Where the hull's floor meets each side plate we need a bar inside that ties the two together, backs the seam against water and holds two road wheel axles.

Measure x forward from mid-wheelbase and z up from the ground. The floor's top is at z=21. M5 screws come up through it at x=−228, −185, −130, −70, 0, 70 and 130, 9 mm in from the plate. The plate has M5 threads at x=±100 and ±152, z=31. The M10 axles pass through the plate at x=±33, z=30.8, and must find their thread in your bar.

Room: x from −238 to 169, and 30 mm inward. A sliding block sweeps x=−234 to −163 above z=31.

A road wheel can take the machine's whole 520 N, 44 mm outside the 8 mm plate. We need 600 a year.

A straight bar with holes does all of this, so it is 6061 sawn to 405 mm and drilled in a jig. One milled step is the only shaping.

The section is 18 x 20. The 18 mm give each M10 axle a thread 1.8 diameters long. That matters because 520 N at 44 mm tip the axle with 23 N m, which only its clamping in this thread resists. The 20 mm leave room for 11 mm of M5 thread from below.

Behind x=−161 the bar drops to 9 mm high. Its top is then at z=30 and passes 1 mm under the sliding block, so the seam stays backed almost to the hull's end. The two screws there have threads right through.

The side screws go in from the hull's inside, through plain holes, into the plate's threads. No hole meets another, since floor and side screws are spaced apart along x.

The part in build123d (millimetres):

```python
"""Floor rail. x counts as in the brief; y=0 is the middle of the bar's width, z=0 the middle of its full height, 31 above the ground."""

import math
from build123d import *

X, Y, Z = Vector(1, 0, 0), Vector(0, 1, 0), Vector(0, 0, 1)
SIDES = (-1, 1)  # rear, front
DOWN = (Align.CENTER, Align.CENTER, Align.MAX)
G8, G4 = 9.73, 13.16  # G1/8, G1/4
PITCH = {3: 0.5, 4: 0.7, 5: 0.8, 6: 1, 8: 1.25, 10: 1.5, 12: 1.75, G8: 0.907, G4: 1.337}
CORE = {3: 2.5, 4: 3.3, 5: 4.2, 6: 5, 8: 6.8, 10: 8.5, 12: 10.2, G8: 8.7}
CLEAR = {3: 3.4, 4: 4.5, 5: 5.5, 6: 6.6, 8: 9, 12: 12.5}
DRILL_POINT = 118
FLOOR_Z = 21  # the floor's upper face
RAIL_ENDS, RAIL_W, RAIL_H = (-237, 168), 18, 20  # backs the floor's seam; 1 stays free at each end of the room
RAIL_STEP, RAIL_TAIL_H, RAIL_TAIL_X = -161, 9, (-228, -185)  # its tail passes under the sliding block
RAIL_Z = FLOOR_Z + RAIL_H / 2
RAIL_SIDE_X, RAIL_FLOOR_X = (-152, -100, 100, 152), (-130, -70, 0, 70, 130)
AXLE_Z = 46  # height of the drive wheels' axles; the road wheels' lie at ROAD_Z
LAND_R = 38  # the track's inside, between its teeth
TOOTH_PLAY = 0.2
ROAD_X = 33
ROAD_R = 23
ROAD_Z = AXLE_Z - LAND_R + ROAD_R - TOOTH_PLAY
ROAD_M = 10


def at(origin, z_dir, x_dir=None):
    z_dir = Vector(z_dir)
    return Location(Plane(origin, x_dir or (X if abs(z_dir.X) < 0.5 else Y), z_dir))


def plain(start, along, d, depth, **more):
    return dict(at=tuple(start), along=tuple(along), d=d, depth=depth, through=True, **more)


def tapped(start, along, m, length, through=False):
    return dict(at=tuple(start), along=tuple(along), d=CORE[m], depth=length if through else length + math.ceil(3 * PITCH[m]), tap=m, tap_depth=length, through=through)


def drill(holes):
    """Cuts a table of holes into the part that is being built."""
    for hole in holes:
        r = hole["d"] / 2
        with Locations(at(hole["at"], -Vector(hole["along"]))):
            Cylinder(r, hole["depth"], align=DOWN, mode=Mode.SUBTRACT)
            if "tap" in hole:
                Cylinder(hole["tap"] / 2, hole["tap_depth"], align=DOWN, mode=Mode.SUBTRACT)
            if "counterbore" in hole:
                Cylinder(hole["counterbore"][0] / 2, hole["counterbore"][1], align=DOWN, mode=Mode.SUBTRACT)
            if not hole["through"]:
                with Locations((0, 0, -hole["depth"])):
                    Cone(0, r, r / math.tan(math.radians(DRILL_POINT / 2)), align=DOWN, mode=Mode.SUBTRACT)


RAIL_HOLES = [
    *(plain((x, RAIL_W / 2, 0), -Y, CLEAR[5], RAIL_W) for x in RAIL_SIDE_X),
    *(tapped((k * ROAD_X, RAIL_W / 2, ROAD_Z - RAIL_Z), -Y, ROAD_M, RAIL_W, True) for k in SIDES),
    *(tapped((x, 0, -RAIL_H / 2), Z, 5, 11) for x in RAIL_FLOOR_X),
    *(tapped((x, 0, -RAIL_H / 2), Z, 5, RAIL_TAIL_H, True) for x in RAIL_TAIL_X),
]

with BuildPart() as rail:
    with Locations((sum(RAIL_ENDS) / 2, 0, 0)):
        Box(RAIL_ENDS[1] - RAIL_ENDS[0], RAIL_W, RAIL_H)
    with Locations((RAIL_STEP, 0, RAIL_TAIL_H - RAIL_H / 2)):
        Box(RAIL_STEP - RAIL_ENDS[0], RAIL_W, RAIL_H, align=(Align.MAX, Align.CENTER, Align.MIN), mode=Mode.SUBTRACT)
    drill(RAIL_HOLES)

result = rail.part
```
